On a robot's forearm the user plugs in a gripper's signals and air, and frees the lift's brake. This part carries those fittings over a 68 × 44 mm window in a plastic cover, with M3 threads at the corners of a 68 × 54 mm rectangle about the window's centre; the flat around it measures 100 × 85 mm. The fittings are a 15-pole D-sub socket (cut-out 28.8 × 11.4 mm, screws 33.3 mm apart, flange 39 mm long), two air unions and a push button with M12 threads and nuts 14 mm across flats, and an M4 earth stud. All their nuts must pass through the window, because the panel is lifted out with its leads before the cover comes off. Plugs are pushed and pulled by hand. Indoors, 400 a year.

A flat plate is enough, since the cover gives the shape: 2 mm 5052 sheet, laser cut to 78 × 64 mm with 4 mm corners and powder coated. The earth point is masked, because the coat would insulate it.

The window sets the layout. Socket and button share one side, 11 mm left of centre, and the two unions stand 18 mm right of it, all 13 mm above or below the middle. A nut 14 mm across flats is 16 mm over its corners, so it reaches 21 mm out, inside the window's 22. The socket's flange ends at 8.5 mm and the union's own hexagon begins at 10. Round holes are 12.5 mm for M12 threads. The D-sub opening joins its two screw holes by a slot, so there are no thin webs to cut. Four 3.4 mm holes take the corner screws.

The model, in FreeCAD:

```python
"""User panel."""

import FreeCAD as App
import Part
from FreeCAD import Vector

CLEAR = {3: 3.4, 4: 4.5, 5: 5.5, 8: 9}
PANEL_PLAY = 0.5  # on the diameter of a cut hole that takes a fitting
USER_PANEL = (78, 64)
USER_T = 2
USER_SCREWS = (68, 54)
USER_UNIONS, USER_SOCKET, BRAKE_BUTTON = [(18, -13), (18, 13)], (-11, 13), (-11, -13)  # the large union is the first
USER_EARTH = (-27, 0)  # flush-headed stud
BULKHEAD = 12  # thread of the air unions and the button
DSUB = {"cutout": (28.8, 11.4), "screws": 33.3, "hole": 3.1}


def corners(size, x=0, y=0):
    return [(x + i * size[0] / 2, y + j * size[1] / 2) for i, j in ((-1, -1), (1, -1), (1, 1), (-1, 1))]


def holes(points, d, z0, z1):
    return [Part.makeCylinder(d / 2, abs(z1 - z0), Vector(x, y, min(z0, z1))) for x, y in points]


def rounded_plate(size, r, t, x=0, y=0):
    plate = Part.makeBox(size[0], size[1], t, Vector(x - size[0] / 2, y - size[1] / 2, 0))
    upright = [e for e in plate.Edges if e.BoundBox.ZLength > t / 2]
    return plate.makeFillet(r, upright)


def slot(length, d, t, x, y):
    a, r = length / 2, d / 2
    p1, p2 = Vector(x - a, y - r, 0), Vector(x + a, y - r, 0)
    p3, p4 = Vector(x + a, y + r, 0), Vector(x - a, y + r, 0)
    outline = Part.Wire([
        Part.LineSegment(p1, p2).toShape(),
        Part.Arc(p2, Vector(x + a + r, y, 0), p3).toShape(),
        Part.LineSegment(p3, p4).toShape(),
        Part.Arc(p4, Vector(x - a - r, y, 0), p1).toShape(),
    ])
    return Part.Face(outline).extrude(Vector(0, 0, t))


def socket_cutout(x, y):
    """The jack posts' holes open into it."""
    opening = rounded_plate(DSUB["cutout"], 1, USER_T, x, y)
    return opening.fuse(slot(DSUB["screws"], DSUB["hole"], USER_T, x, y)).removeSplitter()


def make_user_panel():
    panel = rounded_plate(USER_PANEL, 4, USER_T)
    cuts = holes([*USER_UNIONS, BRAKE_BUTTON], BULKHEAD + PANEL_PLAY, 0, USER_T)
    cuts.append(socket_cutout(*USER_SOCKET))
    cuts += holes(corners(USER_SCREWS), CLEAR[3], 0, USER_T)
    cuts += holes([USER_EARTH], 4, 0, USER_T)
    return panel.cut(cuts)


result = make_user_panel()
Part.show(result)
```
